Lid and control panel of a mower's electrical box. Datum: foot of the box's front wall, on the centreline; y rearward, z up.

- The box is open at top and rear, 356 wide. The lid's outside follows z 265, slopes down at 53° from y 143 to y 203, then drops to the deck.
- Ten M5 threads in the box's side lips, x ±166: top at y 32 and 112; slope 52 below its upper edge; rear at z 24 and 150.
- A hood stands 3 in front of the front wall, up to z 262.
- On the slope: three 22 mm controls, a battery isolator (23 hole, two M5 at 42) and a meter (56 × 27 cut-out).
- On top: a charging socket (24.2 hole, two M3 at 42).
- Rain must not run in at the front wall.
- Push: 300 N forwards at a rear upper screw.
- 400 yearly.

Top, slope and rear are one strip of 1.5 mm DC01, 356 wide, so no seam lies above the electrics. The laser cuts every opening in the flat, and three folds shape it.

The first fold is a drip lip, 14 deep, that laps over the front wall. Its outer face stands 2 in front of the wall, so it fits the 3 mm gap to the hood. The rear stops 1 above the deck.

The slope is 100 long and faces a standing user. The controls sit in one row 48 down it, the 22 mm ones 50 apart, which leaves room for fingers and for the nuts behind.

The socket's M3 screws go into clinch nuts, so it is fitted from outside. The ten screw holes are 6.5 for M5, to absorb folding error. A push at a rear screw lands on the box's side lip, not on open sheet. Red powder coat protects it.

CAD program (CadQuery, mm):

```python
"""Panel cover."""

from math import cos, radians, sin, tan
import cadquery as cq

SHEET = 1.5
CLEAR = {3: 3.4, 4: 4.5, 5: 5.5, 6: 6.6, 8: 9}
CLINCH = {3: (4.2, 6.3, 1.5), 4: (5.4, 7.9, 2), 5: (6.4, 8.7, 2), 6: (8.7, 11, 4), 8: (10.5, 12.7, 5.5)}  # hole, body, height
BOX_L = 203
BOX_W = 356
BOX_H = 265
PANEL_DROP = 80
PANEL_ANGLE = 53
COVER_SCREW_X, TOP_SCREW_Y, PANEL_SCREW_Y, BACK_SCREW_Z, COVER_HOLE = 166, (32, 112), 52, (24, 150), 6.5
CONTROL_Y, BUTTON_X, BUTTON_HOLE, SWITCH_X, SWITCH_HOLE, SWITCH_SCREWS = 48, (75, 25, -25), 22.5, 128, 23, 42
METER_X = -96
METER_CUTOUT = (56, 27)
SOCKET_AT = (-96, 89)
SOCKET_HOLE = 24.2
SOCKET_SCREWS = 42
DRIP_LIP = 14  # the cover laps over the front wall


def polar(radius, angle):
    return radius * cos(radians(angle)), radius * sin(radians(angle))


def box_corners(inset):
    """(y, z) of the panel's upper and lower edge, that far inside the cover's outer face."""
    brow = (BOX_L - PANEL_DROP / tan(radians(PANEL_ANGLE)) - inset * tan(radians(PANEL_ANGLE / 2)), BOX_H - inset)
    knee = (BOX_L - inset, BOX_H - PANEL_DROP - inset * tan(radians(45 - PANEL_ANGLE / 2)))
    return brow, knee


OUT_OF_PANEL = (0, *polar(1, 90 - PANEL_ANGLE))
PANEL = cq.Plane(origin=(0, *box_corners(0)[0]), xDir=(1, 0, 0), normal=OUT_OF_PANEL)  # on the box: y down the slope
TOP = cq.Workplane("XY", origin=(0, 0, BOX_H))
BACK = cq.Workplane("XZ", origin=(0, BOX_L, 0))
SIDES = (COVER_SCREW_X, -COVER_SCREW_X)
SWITCH_HOLES = [(SWITCH_X, CONTROL_Y + y) for y in (-SWITCH_SCREWS / 2, SWITCH_SCREWS / 2)]
SOCKET_HOLES = [(SOCKET_AT[0] + x, SOCKET_AT[1]) for x in (-SOCKET_SCREWS / 2, SOCKET_SCREWS / 2)]

bend = 2 * SHEET
front = 1 - bend
outside = [(front, BOX_H), *box_corners(0)]
inside = [(front + SHEET, BOX_H - SHEET), *box_corners(SHEET)]

# the folded sheet
cover = (
    cq.Workplane("YZ")
    .polyline(
        [
            (front, BOX_H - DRIP_LIP),
            *outside,
            (BOX_L, 1),
            (BOX_L - SHEET, 1),
            *reversed(inside),
            (front + SHEET, BOX_H - DRIP_LIP),
        ]
    )
    .close()
    .extrude(BOX_W / 2, both=True)
)
for corners, radius in ((outside, bend), (inside, bend - SHEET)):
    for y, z in corners:
        cover = cover.edges(cq.selectors.NearestToPointSelector((0, y, z))).fillet(radius)

# top
cover = (
    cover.copyWorkplane(TOP)
    .pushPoints([(x, y) for x in SIDES for y in TOP_SCREW_Y])
    .circle(COVER_HOLE / 2)
    .cutBlind(-SHEET)
    .pushPoints([SOCKET_AT])
    .circle(SOCKET_HOLE / 2)
    .cutBlind(-SHEET)
    .pushPoints(SOCKET_HOLES)
    .circle(CLINCH[3][0] / 2)
    .cutBlind(-SHEET)
)

# back
cover = (
    cover.copyWorkplane(BACK)
    .pushPoints([(x, z) for x in SIDES for z in BACK_SCREW_Z])
    .circle(COVER_HOLE / 2)
    .cutBlind(SHEET)
)

# sloping panel
cover = (
    cover.copyWorkplane(cq.Workplane(PANEL))
    .pushPoints([(x, PANEL_SCREW_Y) for x in SIDES])
    .circle(COVER_HOLE / 2)
    .cutBlind(-SHEET)
    .pushPoints([(x, CONTROL_Y) for x in BUTTON_X])
    .circle(BUTTON_HOLE / 2)  # IEC 60947-5-1, 22 mm
    .cutBlind(-SHEET)
    .pushPoints([(SWITCH_X, CONTROL_Y)])
    .circle(SWITCH_HOLE / 2)
    .cutBlind(-SHEET)
    .pushPoints(SWITCH_HOLES)
    .circle(CLEAR[5] / 2)
    .cutBlind(-SHEET)
)
meter = (
    cq.Workplane(PANEL)
    .center(METER_X, CONTROL_Y)
    .rect(*METER_CUTOUT)
    .extrude(-SHEET)
    .edges(cq.selectors.ParallelDirSelector(cq.Vector(*OUT_OF_PANEL)))
    .fillet(1)
)

result = cover.cut(meter)
```
